- Cross tube at the fixed end of a grapple cylinder; the cylinder swings on it.
- Datum: pin axis and the middle of the fork. The fork's inner faces are 111 mm apart.
- Pin 24.94 mm, in two flanged bronze bushes: 30 mm seat, 25 mm long, flange 3 mm thick.
- The cylinder's round end, 63.5 mm across, joins the middle.
- With the grapple open, a 9.5 mm plate on each side, 38.1 to 47.6 mm from the middle, closes round the tube with a notch of radius 26. The notch centre is 2.3 mm off the pin axis, toward the notch's floor, so the plate's edge stays 26.5 mm from that axis.
- 49 kN along the cylinder.
- Grit and rain; greased through an M6 nipple.
- Five per grapple, so 300 a year.

With two 3 mm flanges in a 111 mm fork, a 104 mm tube leaves 1 mm of side play. It is turned from S355 tube, which welds readily to the cylinder.

The middle 69 mm keeps the full 41.275 mm, wide enough for the 63.5 mm cylinder end and a weld at each side. The ends are turned down to 38 mm and act as spacers in one piece with the eye. That leaves 7.5 mm to the closing notches, where the full diameter would leave 5.8.

The neck is the weak section. About 17 kN of one bush's load lies outside it, 8.75 mm away on average: 150 N m, or 46 MPa.

The 30 mm bore runs straight through, so both bush seats are bored in one pass after welding has pulled the tube. A radial hole in the middle is tapped for the nipple and fills the space between the bushes with grease.

CAD program (CadQuery, mm):

```python
"""Base eye."""

import cadquery as cq

EYE_D, EYE_BORE, EYE_CHAMFER, TUBE_L, ROD_EYE_L = 41.275, 30, 0.8, 104, 69
EYE_NECK_D = 38  # the base eye's ends are spacers, turned in one with it

neck = cq.Workplane("XY").circle(EYE_NECK_D / 2).circle(EYE_BORE / 2).extrude(TUBE_L / 2, both=True)
neck = neck.faces("<Z or >Z").edges().chamfer(EYE_CHAMFER)

eye = cq.Workplane("XY").circle(EYE_D / 2).circle(EYE_BORE / 2).extrude(ROD_EYE_L / 2, both=True)

tube = neck.union(eye).cut(cq.Workplane("YZ").circle(6 / 2).extrude(EYE_D))

result = tube
```
